The lamp tower of a disinfection robot has a central aluminium tube, 100 mm outside with a 3 mm wall. This part ends the tube at top and bottom, joined to it for good; 200 are needed a year. It bolts to a 4 mm deck below, or a 3 mm disc above, each with six M6 clearance holes on a 180 mm circle. Round it fits a rolled mirror cylinder with a 218 mm bore, which has a welded seam, may be slightly oval, and is slid on from one end over both parts and glued. A 6 mm cable passes down the middle, through a rubber grommet in the deck and one in the upper disc; their rims, 48 and 38 mm wide, stand 2.2 mm out toward this part. A push of 140 N acts 816 mm above the deck.

Both jobs, bolting and centring, fit in one disc of 8 mm 6061, which welds to the tube. The push gives 114 N m at the deck, so the most loaded of six screws pulls with 114 / (3 × 0.09) = 420 N. It acts 40 mm outside the tube's wall, where the recess leaves 6 mm of the disc, and bends it there to about 54 MPa. The metal beside a weld keeps roughly 100. The six holes are tapped through, giving M6 its 8 mm.

A rolled cylinder is never quite round, so a full rim could jam in it. The rim has twelve flats, 2.5 mm deep, and only the short lands between them, on 217.7 mm, centre the mirror. Chamfers of 2 mm lead it on. A notch clears its seam, and a straight bar through both notches lines the two flanges up for welding.

The outline and the 70 mm cable opening are laser cut. A recess, 100.6 mm wide and 2 mm deep, is milled to centre the tube.

CAD program (FreeCAD, mm):

```python
"""Column flange. The recess centres the column, and the chamfers lead the reflector on."""

import math
import FreeCAD as App
import Part
from FreeCAD import Vector

REFLECTOR_D, REFLECTOR_T = 220, 1
COLUMN_D = 100
FLANGE_T = 8
FLANGE_PCD = 180
FLANGE_SCREWS = 6
FLANGE_D, FLANGE_BORE, FLANGE_RECESS, FLANGE_LEAD = REFLECTOR_D - 2 * REFLECTOR_T - 0.3, 70, 2, 2
FLANGE_FLATS, FLANGE_RELIEF = 12, 2.5  # short lands centre the reflector; over the flats between them it may be oval, or 4 short in its girth
RECESS_D = COLUMN_D + 0.6
Z = Vector(0, 0, 1)


def ring(pcd, count, start=0):
    angles = [math.radians(start + 360 * k / count) for k in range(count)]
    return [Vector(pcd / 2 * math.cos(a), pcd / 2 * math.sin(a), 0) for a in angles]


FLANGE_TAPS = ring(FLANGE_PCD, FLANGE_SCREWS)


def holes(seats, d, deep, proud=1):
    """Cutters that go up from the seats, and start proud below them."""
    return [Part.makeCylinder(d / 2, deep + proud, seat - Z * proud) for seat in seats]


def flange_outline():
    """The notch clears the reflector's seam, and a straight bar through both notches lines up the flanges for welding."""
    apothem = FLANGE_D / 2 - FLANGE_RELIEF
    corners = ring(2 * apothem / math.cos(math.pi / FLANGE_FLATS), FLANGE_FLATS, 180 / FLANGE_FLATS)
    outline = Part.Face(Part.makePolygon(corners + corners[:1]))
    bore = Part.Face(Part.Wire(Part.makeCircle(FLANGE_BORE / 2)))
    notch = Part.Face(Part.Wire(Part.makeCircle(5, Vector(0, apothem, 0))))
    return outline.cut(bore).cut(notch).Faces[0]


plate = Part.makeCylinder(FLANGE_D / 2, FLANGE_T)
plate = plate.makeChamfer(FLANGE_LEAD, [e for e in plate.Edges if isinstance(e.Curve, Part.Circle)])
plate = plate.common(flange_outline().extrude(Z * FLANGE_T))
plate = plate.cut(Part.makeCylinder(RECESS_D / 2, FLANGE_RECESS + 1, Z * (FLANGE_T - FLANGE_RECESS)))
for tap in holes(FLANGE_TAPS, 6, FLANGE_T + 1):
    plate = plate.cut(tap)

result = plate
Part.show(result)
```
